Needed: 200 a year of the part that ties a drone's motor plate to its thin body. The body is two 1 mm ABS half shells that meet in a seam along top and bottom. Measured from their front edge, they are 42 mm across outside at 0 and about 53 mm at 13 mm. The motor plate is a disc of 35.8 mm diameter, 2.5 mm thick, with its front face at 1.5 mm; cooling air must reach everything within 15.8 mm of its centre. Other parts back the seam from 112 mm at the top and from 53 mm at the bottom, and butt against this one. The propeller pulls forward with 24 N and twists with 0.57 N m. In a 100 g landing, motor and propeller, about 0.18 kg, press down with about 180 N.

Thrust acts forward, so the plate should be pushed against a shoulder and not pull on its glue. The ring has a 36 mm pocket, open to the rear, with a 1.5 mm lip in front of it. The lip's 32 mm opening overlaps the plate by 1.9 mm all round and leaves the air holes free.

Outside, the ring follows the flaring shells over 13 mm. That gives roughly 2,000 mm² of bond, so the landing load of 180 N means only about 0.1 MPa of shear.

Two tongues, 16 mm wide and 0.8 mm thick, run back from the ring under the seams. They hold the half shells together edge to edge, and stop 0.2 mm short of the next parts at 112 and 53 mm.

The flared outside, stepped pocket and long thin tongues all open out to the rear, so a two-part mould could draw them, but 200 a year would hardly pay for one over 110 mm deep. Powder-printed PA12 makes them together without one.

The part in FreeCAD (millimetres):

```python
"""Nose ring. Flush with the shells' front edge, which lies at x = 31 here; x runs to the rear, z up, and the motor's axis is y = z = 0."""

import math
import FreeCAD as App
import Part
from FreeCAD import Vector

SIDES = (-1, 1)  # left, right
HULL = [(24, 18.5, 18.5, -16, 0, 18.5, 2, 2), (31, 21, 21, -21, 0, 21, 2, 2), (40, 25, 25, -27, 0, 24.5, 2, 2.1), (60, 32, 30, -34, 0, 29, 2.2, 2.8),
        (110, 45, 41, -38, 1, 35.5, 2.4, 4), (160, 56, 48, -42, 3, 40, 2.5, 5), (225, 69, 55, -50, 6, 45, 2.5, 7), (300, 81, 65, -51, 8, 48, 2.6, 8),
        (350, 84.5, 67, -51, 8, 48, 2.7, 8), (420, 85, 67, -51, 6, 48, 2.7, 8), (480, 84.5, 65, -51, 3, 46.5, 2.7, 8), (540, 81, 58, -51, 0, 44, 2.6, 8),
        (630, 63, 46, -49, 2, 38, 2.5, 7), (700, 50, 37, -39, 4, 32.5, 2.5, 5), (775, 38, 29, -28, 6, 28, 2.5, 3.5), (890, 25, 22, -11, 9, 25, 2.5, 2.7),
        (980, 16, 15, -1, 12, 24, 2.5, 2.5), (1015, 12, 12, 3, 13, 23, 2.6, 2.6), (1056, 10, 10, 7, 14, 21, 2.8, 2.8)]
NOSE_X = 31
SHELL_WALL = 1
SHELL_DRAFT = 2
BOND = 0.18  # bond line on a shell's free inner face
LINER = SHELL_WALL + BOND  # depth of every frame below the skin
FRAME_WALL = 0.8
SEAM_LAP, BUTT = 16, 0.2  # straps on the frames back both seams; they butt end to end from the nose, and so place the frames
STRAP_ENDS = (84, 725)  # on the lower seam; the first is where this ring's tongue meets the next part
FRONT_HATCH = (148, 319, 37, 57, 22, 26)
FRAME_LAP = 5
FIREWALL_X, FIREWALL_T, FIREWALL_D, NOSE_RING_END = 32.5, 2.5, 35.8, 44
MOTOR_X = FIREWALL_X + FIREWALL_T


def tan(angle):
    return math.tan(math.radians(angle))


def polar(radius, angle):
    return radius * math.cos(math.radians(angle)), radius * math.sin(math.radians(angle))


def slab(x, y, z):
    """A block between two values on each axis."""
    (x0, x1), (y0, y1), (z0, z1) = sorted(x), sorted(y), sorted(z)
    return Part.makeBox(x1 - x0, y1 - y0, z1 - z0, Vector(x0, y0, z0))


def span(size, centre=0):
    return centre - size / 2, centre + size / 2


def rod(start, end, diameter):
    way = Vector(*end) - Vector(*start)
    return Part.makeCylinder(diameter / 2, way.Length, Vector(*start), way)


def blend(rows, x):
    """The row at x, on curves that pass through the given rows and never overshoot them."""
    k = min(max(sum(r[0] <= x for r in rows) - 1, 0), len(rows) - 2)

    def rate(i):
        return [(v - u) / (rows[i + 1][0] - rows[i][0]) for u, v in zip(rows[i], rows[i + 1])]

    def slope(i):
        if i in (0, len(rows) - 1):
            return rate(max(i - 1, 0))
        return [2 * p * q / (p + q) if p * q > 0 else 0 for p, q in zip(rate(i - 1), rate(i))]

    h = rows[k + 1][0] - rows[k][0]
    t = (x - rows[k][0]) / h
    return [(1 + 2 * t) * (1 - t) ** 2 * a + t * (1 - t) ** 2 * h * p + t * t * (3 - 2 * t) * b + t * t * (t - 1) * h * q
            for a, b, p, q in zip(rows[k], rows[k + 1], slope(k), slope(k + 1))]


def skin_point(rows, x, angle, draft, depth=0):
    """A point of the right half of a section, from -90 (keel) to 90 (spine), at a depth below the skin."""
    if depth:
        p = skin_point(rows, x, angle, draft)
        along = skin_point(rows, x, min(angle + 0.1, 90), draft) - skin_point(rows, x, max(angle - 0.1, -90), draft)
        out = Vector(0, along.z, -along.y)
        out.normalize()
        q = p - out * (depth * math.hypot(1, (skin_point(rows, x + 1, angle, draft) - p).dot(out)))
        return Vector(x, 0, q.z) if abs(angle) == 90 else q
    _, wide, floor, bottom, mid, top, above, below = blend(rows, x)
    power, high = (above, top - mid) if angle >= 0 else (below, bottom - mid)
    c, s = (abs(v) for v in polar(1, angle))
    u, v = (w / (c ** power + s ** power) ** (1 / power) for w in (c, s))
    y = u * (wide if angle >= 0 else wide - (wide - floor) * v ** 1.5)
    return Vector(x, y, mid + v * (high - math.copysign(y * tan(draft), high)))


def stations(start, end, count):
    """Places along a body, closer together toward its ends."""
    return [start + (end - start) * (1 - math.cos(math.pi * (0.06 + 0.88 * k / count)) / math.cos(0.06 * math.pi)) / 2 for k in range(count + 1)]


def spline(points, first, last):
    """A cubic spline through points at parameters 0, 1, 2..., with the given derivatives at its ends."""
    n = len(points) - 1
    factors, slopes = [0], [first]
    for i in range(1, n):
        factors.append(1 / (4 - factors[-1]))
        slopes.append(((points[i + 1] - points[i - 1]) * 3 - slopes[-1]) * factors[-1])
    slopes.append(last)
    for i in range(n - 1, 0, -1):
        slopes[i] = slopes[i] - slopes[i + 1] * factors[i]
    poles = [points[0], points[0] + first * (1 / 3)]
    poles += [points[i] * 2 + slopes[i] * (2 / 3) - points[i + 1] + slopes[i + 1] * (1 / 3) for i in range(1, n)]
    poles += [points[n] - last * (1 / 3), points[n]]
    curve = Part.BSplineCurve()
    curve.buildFromPolesMultsKnots(poles, [4] + [1] * (n - 1) + [4], [float(k) for k in range(n + 1)], False, 3)
    return curve.toShape()


def body(rows, depth=0, draft=0, count=20):
    """A smooth solid along x through the rows."""
    wires = []
    for x in stations(rows[0][0], rows[-1][0], count):
        right = [skin_point(rows, x, 7.5 * k - 90, draft, depth) for k in range(25)]
        ends = [Vector(0, 1, tan(draft)) * right[1].y, Vector(0, -1, tan(draft)) * right[-2].y]
        wires.append(Part.Wire([spline([Vector(x, side * p.y, p.z) for p in right], *[Vector(0, side * t.y, t.z) for t in ends]) for side in SIDES]))
    return Part.makeLoft(wires, True, False, False, 8)


def hull(depth=0):
    return body(HULL, depth, SHELL_DRAFT, 40)


def keel(start, end):
    """Where a strap backs the lower seam."""
    return slab((start, end - BUTT), span(SEAM_LAP), (-60, 6))


def spine(start, end):
    return slab((start, end - BUTT), span(SEAM_LAP), (16, 60))


room = slab((NOSE_X, NOSE_RING_END), span(80), span(80))
room = room.multiFuse([spine(MOTOR_X, FRONT_HATCH[0] - FRAME_LAP), keel(MOTOR_X, STRAP_ENDS[0])]).removeSplitter()
ring = hull(LINER).common(room)
ring = ring.cut(hull(LINER + FRAME_WALL).common(slab((MOTOR_X, FRONT_HATCH[0]), span(80), span(80))))
ring = ring.cut(rod((FIREWALL_X, 0, 0), (MOTOR_X + 1, 0, 0), FIREWALL_D + 0.2))
ring = ring.cut(rod((NOSE_X - 1, 0, 0), (MOTOR_X, 0, 0), FIREWALL_D - 3.8))

result = ring
Part.show(result)
```
